Please design the threaded body of a fitting that seals a 22 mm probe tube into a vacuum furnace. The tube slides right through it. Datum: the back face of the flange it stands on, z = 0, with z pointing away from the chamber.

- Flange, 316L: socket 27 mm across and 2.5 mm deep below z = 0, with a 0.3 mm chamfer at its edge. The joint is permanent, vacuum tight and made from the chamber side.
- Front ferrule, bought: tip 23 mm across, widening at 15 degrees to the axis up to 26 mm. Its tip rests at z = 10.4 and must close on the tube before the taper beds.
- Nut: 1 1/8-20 UN, class 2B, 30 mm outside. Its open end starts at z = 3.4 and moves 1.9 mm down; keep at least 0.5 mm beyond that for refits.

Tightening brings 25 kN on the ferrule and 100 Nm. Vacuum to 5 bar, 200 °C at most. 200 a year.

The ferrule's thrust tries to burst the mouth, so I turn the body from cold-drawn 316L bar with a yield of 500 MPa. The cone stands at 20 degrees, steeper than the ferrule's 15, so the tip closes first. It opens to 24.6 mm at z = 12.6, which leaves about 1.1 mm of wall at the chamfered rim. Some local yielding at the rim is likely and must be tested.

The thread is 9.2 mm long. Below it a neck of 26.8 mm, under the root, lets the tool run out and the nut come down. The step is only 0.6 mm high, so 0.9 mm stays free after the full stroke. At 100 Nm the neck sees 51 MPa in torsion.

A 26.9 mm spigot, 2.5 mm long, fills the socket's depth for a weld at its end. The bore is 22.3 mm and flares to 23 mm over the last 3 mm, so weld shrinkage can't pinch the tube. Cone, bore and thread are cut in one chucking.

CAD program (CadQuery, mm):

```python
"""Body. The step sits on the flange at z = 0; above it are the neck, the thread and the mouth."""

from math import radians, tan
import cadquery as cq

IN = 25.4
FLANGE_T = 5
RECESS_DEPTH = 2.5
SOCKET_D = 27
TUBE_D = 22
BORE_D = TUBE_D + 0.3  # right through, so that the probe reaches the chamber
FLARE_D, FLARE_L = 23, 3  # the weld may shrink this end without pinching the tube
BODY_L = 12.6  # above the flange
SPIGOT_D, SPIGOT_L = SOCKET_D - 0.1, FLANGE_T - RECESS_DEPTH  # as long as the socket, which ends at a recess in the flange's chamber side
STEP_D, STEP_H = 29.4, 0.6
NECK_D, NECK_L = 26.8, 2.8  # thread relief, and room for the nut's pull-up
THREAD_D = 1.125 * IN
THREAD_Z = STEP_H + NECK_L
THREAD_CHAMFER = 0.85  # to below the root
MOUTH_D, MOUTH_ANGLE = 24.6, 20  # sealing cone for the stock 22 mm front ferrule


def cone_length(large_d, small_d, angle):
    """Length of a cone between two diameters, with its side at an angle to the axis."""
    return (large_d - small_d) / 2 / tan(radians(angle))


MOUTH_L = cone_length(MOUTH_D, BORE_D, MOUTH_ANGLE)


def half_section(*corners):
    """Sketch beside the z axis, through corners given as (diameter, height)."""
    return cq.Workplane("XZ").polyline([(d / 2, z) for d, z in corners]).close()


body = (
    half_section((FLARE_D, -SPIGOT_L), (SPIGOT_D, -SPIGOT_L), (SPIGOT_D, 0),
                 (STEP_D, 0), (STEP_D, STEP_H),
                 (NECK_D, STEP_H), (NECK_D, THREAD_Z),
                 (THREAD_D, THREAD_Z), (THREAD_D, BODY_L),
                 (MOUTH_D, BODY_L), (BORE_D, BODY_L - MOUTH_L), (BORE_D, FLARE_L - SPIGOT_L))
    .revolve(360, (0, 0, 0), (0, 1, 0))
    .faces(">Z").edges(cq.selectors.RadiusNthSelector(-1)).chamfer(THREAD_CHAMFER)
)

result = body
```
